A furnace chamber fires at 1,700 °C in air, and its ceiling also carries the heating elements. Datum: the middle of the ceiling; y to the rear, z up.

- Chamber: 320 × 320 mm.
- Walls: 45 mm thick, tops at z 20. Side walls have inner faces at x ±160 and run from y −190 to 160; the rear wall starts at y 160.
- Mouth frame: its spigot, 319 mm wide, enters from y −190 to −160, with its top at z 19.5.
- Surrounding insulation: at x ±205, y 205 and z 45.
- Eight U-shaped elements, 355 g each, are lowered in from above at x ±143, y ±37.5 and ±112.5. Each has two 12 mm terminals, 30 mm apart along y, and hangs from an oblong block, 55.5 × 25.5 mm, that rests on this part.
- Flue: a tube, 16 mm outside and 10 mm bore, stands on top at the middle.
- No straight gaps at the edges.
- 300 a year.

The ceiling faces the full 1,700 °C, so it is ceramic fibre board of the 1800 °C grade. The board is also light, which matters for something that spans 320 mm hot.

It measures 410 × 395 × 45 mm overall. A 20 mm rebate runs round the underside, 45 mm wide at the sides and rear and 30 mm at the front. The remaining 25 mm rim lies on the walls and over the spigot, and every joint turns a corner.

Each element passes a 46 × 16 mm slot, 2 mm clear of its terminals. The slot is smaller than the block above it, which leaves a 4.75 mm shoulder for the block to rest on. The elements weigh 8 × 0.355 = 2.8 kg, but each row hangs only 17 mm inside a wall's face, so it bends the board little. Sag when hot still has to be tested.

The 10 mm flue hole matches the tube's bore, so the tube stands on the board round it. Sawing, routing and drilling need no mould.

The model, in FreeCAD:

```python
"""Roof, drawn upside down: the face toward the chamber is at z = 0 and the top at z = -45; y points to the rear.

Turn it half round about y to bring it into its place.
"""

import FreeCAD as App
import Part
from FreeCAD import Vector

ROOM_W = 320
ROOM_D = 320
HOT = 45
REBATE = 20
LAP = 30
HOT_W = ROOM_W + 2 * HOT
HOT_D = ROOM_D + HOT
FLUE_BORE = 10
ELEMENT_X, ELEMENT_PITCH, ELEMENTS_A_SIDE = 143, 75, 4
ROOF_SLOT = (46, 16)


def grid(x_pitch, y_pitch, columns=2, rows=2):
    return [((i - (columns - 1) / 2) * x_pitch, (j - (rows - 1) / 2) * y_pitch) for i in range(columns) for j in range(rows)]


ELEMENT_GRID = grid(2 * ELEMENT_X, ELEMENT_PITCH, 2, ELEMENTS_A_SIDE)


def make_hearth():
    hearth = Part.makeBox(HOT_W, HOT_D + LAP, HOT - REBATE, Vector(-HOT_W / 2, -ROOM_D / 2 - LAP, -HOT))
    room = Part.makeBox(ROOM_W, ROOM_D, REBATE, Vector(-ROOM_W / 2, -ROOM_D / 2, -REBATE))
    return hearth.fuse(room).removeSplitter()


def make_slot(x, y):
    length, width = ROOF_SLOT
    r = width / 2
    s = length / 2 - r
    a = Vector(x + r, y - s, -HOT)
    b = Vector(x + r, y + s, -HOT)
    c = Vector(x - r, y + s, -HOT)
    d = Vector(x - r, y - s, -HOT)
    outline = Part.Wire([
        Part.LineSegment(a, b).toShape(),
        Part.Arc(b, Vector(x, y + s + r, -HOT), c).toShape(),
        Part.LineSegment(c, d).toShape(),
        Part.Arc(d, Vector(x, y - s - r, -HOT), a).toShape(),
    ])
    return Part.Face(outline).extrude(Vector(0, 0, HOT))


cuts = [make_slot(x, y) for x, y in ELEMENT_GRID]
cuts.append(Part.makeCylinder(FLUE_BORE / 2, HOT, Vector(0, 0, -HOT)))
roof = make_hearth().cut(cuts)

result = roof
Part.show(result)
```
